- Sliding jaw of a wheel gripper; carries one long finger. 600 a year; each makes 360,000 cycles a year.
- Datum, jaw closed: s outwards from the unit's middle, d back from the rails' front, h up.
- Rails: two, hardened, 10 mm thick, 32 mm apart. Behind them: room 48 mm high, 22 mm deep.
- Travel 100 mm outwards; a wall stands at s 268.
- A fixed cover lies on the rails up to s 60. Sealing strips slide beneath it.
- At the unit's middle: a pinion from d 20.1 back, and its axle's head, 20 mm across, from d 14.7. The other jaw, the same piece turned over, has its rack at d 20 to 31.5, h −13.5 to −24; closed, it reaches s 111.
- Finger carrier: back at d −18; four M10 screws at s 102 and 146, h ±22, two with 14 mm sleeves; alternatively all 18 mm further in.
- Drive: a bar 22 mm wide, 14 mm thick, from s 152.5, with two M8 screws at d −6 and 20; a rod pulls it at d 67.
- Rack behind: M5 screws at s 38 and 52, dowels at s 24 and 66, all at h 10.
- Also carried: an inner strip (M4 at s 60, h ±6), a wiper at each end of the head, the outer one with a strip (M4 at d −10, h ±20), and on one jaw of each unit a switch flag (M3 at s 149 and 158, d −13).
- Load: 2.8 kN along s, 342 mm ahead of the rails' mid-thickness.
- Chips, coolant; greased from below.

The finger's load makes 2,787 × 0.342 = 953 N m. The rod holds against it 62 mm behind the rails' mid-thickness and, friction left aside, adds 2,787 × 0.062 = 173 N m, so guide length matters most. The jaw is 155.5 mm long, which turns these 1,126 N m into a couple of about 7.2 kN. The cover blocks the front up to s 60, so only the head, 99.5 mm long, stands before the rails. A lower nose continues under the cover and keeps the wings guided from s 11.

In section the jaw embraces both rails: a head 72 mm high, a stem of 31.9 and wings of 46, with 0.05 mm play across the rail. It is milled from heat-treated 42CrMo4. The guide grooves are induction-hardened and ground for the cycles.

Eight M10 threads give the carrier its two places. A notch 22.1 mm wide in the outer end takes the drive bar, with a keel behind the wings to back it. Grease enters under the head and runs through drilled ways to grooves in both flanks and shallow flutes across the loaded faces.

The part in FreeCAD (millimetres):

```python
"""Jaw, closed. y is the brief's s and z its h; x is d - 120, so the rails' front lies at x = -120."""

import math
import FreeCAD as App
import Part
from FreeCAD import Vector

X, Y, Z = Vector(1, 0, 0), Vector(0, 1, 0), Vector(0, 0, 1)
BOTH = (1, -1)
LEAD_IN = 0.4  # chamfer at the mouth of tapped and reamed holes
DOWEL_GRIP = 0.02
PITCH = {3: 0.5, 4: 0.7, 5: 0.8, 6: 1, 8: 1.25, 10: 1.5}
CORE = {3: 2.5, 4: 3.3, 5: 4.2, 6: 5, 8: 6.8, 10: 8.5}


class Holes:
    """Like holes: their mouths, the way out of the metal, size and depth."""

    def __init__(self, at, out, d, depth, kind="drilled", through=False):
        self.at = at
        self.out = out
        self.d = d
        self.depth = depth
        self.kind = kind  # drilled, reamed or tapped
        self.through = through  # ends in the open or in a bore

    @property
    def pilot(self):
        """Size, depth and point angle of the drill."""
        if self.kind == "tapped":
            return CORE[self.d], self.depth + 3 * PITCH[self.d], 140
        if self.kind == "reamed":
            return round(self.d) - 0.2, self.depth + 0.6, 180
        return self.d, self.depth, 140


def tan(angle):
    return math.tan(math.radians(angle))


STROKE = 100
OPENING, SPRING = 8, 2.5  # travel left when the rollers meet the wheel, and how much of it fingers and treads give at full force
WALL_HALF = 11
PISTON_LENGTH = 20
GLAND_LENGTH = 18
BUMPER_THICK = 3
BUMPER_SEAT = 2
PISTON_Y = WALL_HALF + BUMPER_THICK - BUMPER_SEAT
GLAND_Y = PISTON_Y + PISTON_LENGTH + STROKE + BUMPER_THICK - BUMPER_SEAT
SPACER_Y = GLAND_Y + GLAND_LENGTH
FLOOR_X = -88
RAIL_X = -110
RAIL_THICK = 10
RAIL_IN = 16
RAIL_FACE = RAIL_X - RAIL_THICK
GROOVE_RADIUS = 0.8
GUIDE_PLAY, STEM_PLAY = 0.025, 0.05  # a side: across one ground rail, and between the two as they lie in the body
STEM_Z = RAIL_IN - STEM_PLAY
JAW_IN, HEAD_IN, DRIVER_Y, DRIVER_THICK = 11, 67, SPACER_Y + 1.5, 14
JAW_OUT = DRIVER_Y + DRIVER_THICK
HEAD_X, HEAD_Z = -138, 36
WING_X, WING_Z, NOSE_X, NOSE_RAMP = -100.5, 23, -115.8, 1.5
KEEL_X, KEEL_Y, DRIVER_Z = FLOOR_X - 1, 75, 11
GREASE_X, GREASE_Y, GREASE_WAY, GREASE_END = -126, 115, 5, 20
FLANK_X, FLANK_GROOVE, FLANK_DEPTH, HEAD_FLUTE, GREASE_FLUTE = -113, 3, 0.8, 5, 0.5
HEAD_FLUTE_AT = (RAIL_FACE - GUIDE_PLAY - GREASE_FLUTE + HEAD_FLUTE / 2, GREASE_Y)
GREASE_PATH = [HEAD_FLUTE_AT, (FLANK_X, GREASE_Y), (FLANK_X, GREASE_END), (RAIL_X + GUIDE_PLAY + GREASE_FLUTE - FLANK_GROOVE / 2, GREASE_END)]
SWITCH_Y = (-159, -253)
FLAG_Y = -SWITCH_Y[0] - OPENING + SPRING
CARRIER_SCREWS = [(102, -22), (146, 22), (102, 22), (146, -22)]  # the first two have centring sleeves
SECOND_SEAT = 18  # the jaw takes the carrier this much further in as well, for smaller wheels
JAW_SCREWS = [(y - inward, z) for y, z in CARRIER_SCREWS for inward in (0, SECOND_SEAT)]
SLEEVE_D, SLEEVE_LENGTH = 14, 8
RACK_SCREWS, RACK_DOWELS = [(38, 10), (52, 10)], [(24, 10), (66, 10)]
DRIVER_SCREWS = (-100, -126)
INNER_STRIP_SCREWS = [(60, s * 6) for s in BOTH]
WIPER_SCREWS = [(-130, s * 20) for s in BOTH]
FLAG_SCREWS = [(-133, FLAG_Y + s * 4.5) for s in BOTH]
JAW_TAPS = Holes([(HEAD_X, *p) for p in JAW_SCREWS], -X, 10, RAIL_FACE - HEAD_X, "tapped", through=True)
JAW_SLEEVE_SEATS = Holes(JAW_TAPS.at[:4], -X, SLEEVE_D, SLEEVE_LENGTH / 2, "reamed")
JAW_RACK_TAPS = Holes([(WING_X, *p) for p in RACK_SCREWS], X, 5, 11, "tapped")
JAW_RACK_DOWELS = Holes([(WING_X, *p) for p in RACK_DOWELS], X, 6 - DOWEL_GRIP, 9, "reamed")
JAW_DRIVER_TAPS = Holes([(x, DRIVER_Y, 0) for x in DRIVER_SCREWS], Y, 8, 17, "tapped")
JAW_INNER_TAPS = Holes([(NOSE_X, *p) for p in INNER_STRIP_SCREWS], -X, 4, 9, "tapped")
JAW_OUTER_TAPS = Holes([(x, JAW_OUT, z) for x, z in WIPER_SCREWS], Y, 4, 9, "tapped")
JAW_WIPER_TAPS = Holes([(x, HEAD_IN, z) for x, z in WIPER_SCREWS], -Y, 4, 7, "tapped")
JAW_FLAG_TAPS = Holes([(*p, -HEAD_Z) for p in FLAG_SCREWS], -Z, 3, 6, "tapped")
GREASE_TAPS = [Holes([(GREASE_X, GREASE_Y, s * HEAD_Z)], Z * s, 6, 8, "tapped", through=True) for s in BOTH]  # nipple in the lower one, plug in the upper
HEAD_WAY = Holes([(GREASE_X, GREASE_Y, -HEAD_Z)], -Z, GREASE_WAY, 2 * HEAD_Z, through=True)
KEEL_TAP = Holes([(KEEL_X, GREASE_Y, 0)], X, 6, 9, "tapped", through=True)
KEEL_WAY = Holes(KEEL_TAP.at, X, GREASE_WAY, KEEL_X - GREASE_X)
STEM_WAY = Holes([(FLANK_X, GREASE_Y, -STEM_Z)], -Z, FLANK_GROOVE, 2 * STEM_Z, through=True)


def block(x, y, z):
    """A box between two x, two y and two z."""
    return Part.makeBox(x[1] - x[0], y[1] - y[0], z[1] - z[0], Vector(x[0], y[0], z[0]))


def hole_shape(h):
    """The room that one hole takes, under z = 0."""
    r = h.d / 2
    outline = [(r, 0), (r, -h.depth)]
    if h.kind in ("tapped", "reamed"):
        outline[:1] = [(r + LEAD_IN, 0), (r, -LEAD_IN)]
    d, depth, point = h.pilot
    if not h.through and d < h.d:
        outline += [(d / 2, -h.depth), (d / 2, -depth)]
    tip = h.depth if h.through else depth + d / 2 * tan(90 - point / 2)
    points = [Vector(x, 0, z) for x, z in [(0, 0), *outline, (0, -tip), (0, 0)]]
    return Part.Face(Part.makePolygon(points)).revolve(Vector(0, 0, 0), Z, 360)


def drill(shape, *sets):
    for h in sets:
        room = hole_shape(h)
        turn = App.Rotation(Z, h.out)  # z points along out
        shape = shape.cut([room.transformed(App.Placement(Vector(*at), turn).toMatrix()) for at in h.at])
    return shape


def grease_groove(z, height):
    """The groove that a cutter leaves along the grease path, with the flute at its head."""
    (flute_x, top), (flank_x, _), _, (end_x, end) = GREASE_PATH
    r, flute_r = FLANK_GROOVE / 2, HEAD_FLUTE / 2
    neck_x = flute_x + math.sqrt(flute_r**2 - r**2)
    k = r * math.sqrt(0.5)

    def line(*points):
        return Part.makePolygon([Vector(x, y, z) for x, y in points])

    def arc(*points):
        return Part.Arc(*[Vector(x, y, z) for x, y in points]).toShape()

    outline = Part.Wire([
        arc((neck_x, top + r), (flute_x - flute_r, top), (neck_x, top - r)),
        line((neck_x, top - r), (flank_x - r, top - r), (flank_x - r, end)),
        arc((flank_x - r, end), (flank_x - k, end - k), (flank_x, end - r)),
        line((flank_x, end - r), (end_x, end - r)),
        arc((end_x, end - r), (end_x + r, end), (end_x, end + r)),
        # the stem way rounds the corner at the top of the flank
        line((end_x, end + r), (flank_x + r, end + r), (flank_x + r, top), (flank_x, top + r), (neck_x, top + r)),
    ])
    return Part.Face(outline).extrude(Vector(0, 0, height))


head = block((HEAD_X, RAIL_FACE - GUIDE_PLAY), (HEAD_IN, JAW_OUT), (-HEAD_Z, HEAD_Z))  # on the rails' front
stem = block((RAIL_FACE - GUIDE_PLAY, RAIL_X + GUIDE_PLAY), (HEAD_IN, JAW_OUT), (-STEM_Z, STEM_Z))  # between them
nose = block((NOSE_X, RAIL_X + GUIDE_PLAY), (JAW_IN, HEAD_IN), (-STEM_Z, STEM_Z))  # runs under the centre cover
wings = block((RAIL_X + GUIDE_PLAY, WING_X), (JAW_IN, JAW_OUT), (-WING_Z, WING_Z))  # behind the rails
keel = block((WING_X, KEEL_X), (KEEL_Y, DRIVER_Y), (-DRIVER_Z, DRIVER_Z))  # backs the driver
jaw = head.multiFuse([stem, nose, wings, keel])
jaw = jaw.cut(block((HEAD_X, KEEL_X), (DRIVER_Y, JAW_OUT), (-DRIVER_Z - 0.05, DRIVER_Z + 0.05))).removeSplitter()

corners = [
    e for e in jaw.Edges
    if abs(abs(e.CenterOfMass.z) - STEM_Z) < 1e-3
    and min(abs(e.CenterOfMass.x - x) for x in (RAIL_FACE - GUIDE_PLAY, RAIL_X + GUIDE_PLAY)) < 1e-3
]
jaw = jaw.makeFillet(GROOVE_RADIUS, corners)
ramp = [e for e in jaw.Edges if (e.CenterOfMass - Vector(NOSE_X, JAW_IN, 0)).Length < 1e-3]
jaw = jaw.makeChamfer(NOSE_RAMP, ramp)  # lifts the other jaw's strip

jaw = drill(jaw, HEAD_WAY, *GREASE_TAPS, KEEL_WAY, KEEL_TAP, STEM_WAY)
groove_height = HEAD_Z - STEM_Z + FLANK_DEPTH
for z in (STEM_Z - FLANK_DEPTH, -HEAD_Z):
    jaw = jaw.cut(grease_groove(z, groove_height))
jaw = drill(jaw, JAW_TAPS, JAW_SLEEVE_SEATS, JAW_RACK_TAPS, JAW_RACK_DOWELS, JAW_DRIVER_TAPS, JAW_INNER_TAPS, JAW_OUTER_TAPS, JAW_WIPER_TAPS, JAW_FLAG_TAPS)

result = jaw
Part.show(result)
```
